In the corners of a table football field the ball can stop where no figure reaches it: within 157 mm of the end wall and 197 mm of the side wall. A piece is needed there that sends a 35 mm ball back into play, some of it toward the goalkeeper along the end wall and some toward the defenders along the side wall. Measured from the corner where the walls meet, it sits in a recess 1.5 mm deep that reaches 210.8 mm along both walls and has a 12 mm radius at its inner corner. The ball must roll on and off without a step, and a hand may press on the piece. Indoor use; 40,000 a year.

Two sloping faces that meet on the diagonal do both jobs: one falls away from the end wall, the other from the side wall. Each falls 9 mm over 210 mm, or 2.5°. Whether the slowest ball rolls off is to be tested.

The piece is 210 mm square, so it covers the whole dead corner. Its two inner edges are 1.5 mm thick and end flush with the field. The high corner is 10.5 mm thick, and solid plastic there would sink as it cools. The ramp is therefore injection moulded in ABS and hollow underneath, with a 2.5 mm wall. Ribs at 45, 90 and 135 mm in both directions carry the slopes under a hand. They are 1.6 to 1.8 mm thick, thinner than the wall, so that they mark the surface less. The sides have 1° of draft, and the inner corner is rounded to 12 mm to fit the recess.

The model, in FreeCAD:

```python
"""Corner ramp. Covers the corner that no figure reaches: one slope rolls the ball to the defenders, the other to the goalkeeper."""

import math

import FreeCAD as App
import Part
from FreeCAD import Vector

DRAFT = 1
RAMP_L, RAMP_H, RAMP_R = 210, 9, 12  # the field rises in its corners
RAMP_EDGE = 1.5
RAMP_WALL = 2.5
RAMP_RIBS = (45, 90, 135)


def bars(profile):
    """Two bars of one upright profile, the first along y and the second along x."""
    along_y = [Vector(u, -RAMP_L, z) for u, z in profile]
    along_x = [Vector(-RAMP_L, u, z) for u, z in profile]
    return [
        Part.Face(Part.makePolygon(points + points[:1])).extrude(direction)
        for points, direction in (
            (along_y, Vector(0, 2 * RAMP_L, 0)),
            (along_x, Vector(2 * RAMP_L, 0, 0)),
        )
    ]


def ramp_wedge(wall):
    """A corner ramp with its high corner at the origin, or with a wall the room under it."""
    top = RAMP_EDGE + RAMP_H - wall
    far = RAMP_L - wall
    height = RAMP_H + 2 * RAMP_EDGE
    inset = height * math.tan(math.radians(DRAFT))
    one, other = bars([(wall, 0), (far, 0), (far - inset, height), (wall + inset, height)])
    wedge = one.common(other)

    # The far corner is a quarter of a cone
    center = Vector(far - RAMP_R, far - RAMP_R, 0)
    corner = Part.makeCone(RAMP_R, RAMP_R - inset, height, center, Vector(0, 0, 1), 90)
    wedge = wedge.cut(Part.makeBox(RAMP_R, RAMP_R, height, center))
    wedge = wedge.fuse(corner).removeSplitter()

    for above in bars([(0, top), (RAMP_L, top - RAMP_H), (RAMP_L, 2 * RAMP_H), (0, 2 * RAMP_H)]):
        wedge = wedge.cut(above)
    return wedge


def ramp_room():
    # Ribs across the room carry the slopes
    room = ramp_wedge(RAMP_WALL)
    root = 0.75 * RAMP_WALL / 2
    tip = root - RAMP_H * math.tan(math.radians(DRAFT))
    for at in RAMP_RIBS:
        for rib in bars([(at - tip, 0), (at + tip, 0), (at + root, RAMP_H), (at - root, RAMP_H)]):
            room = room.cut(rib)
    return room


result = ramp_wedge(0).cut(ramp_room()).removeSplitter()
Part.show(result)
```
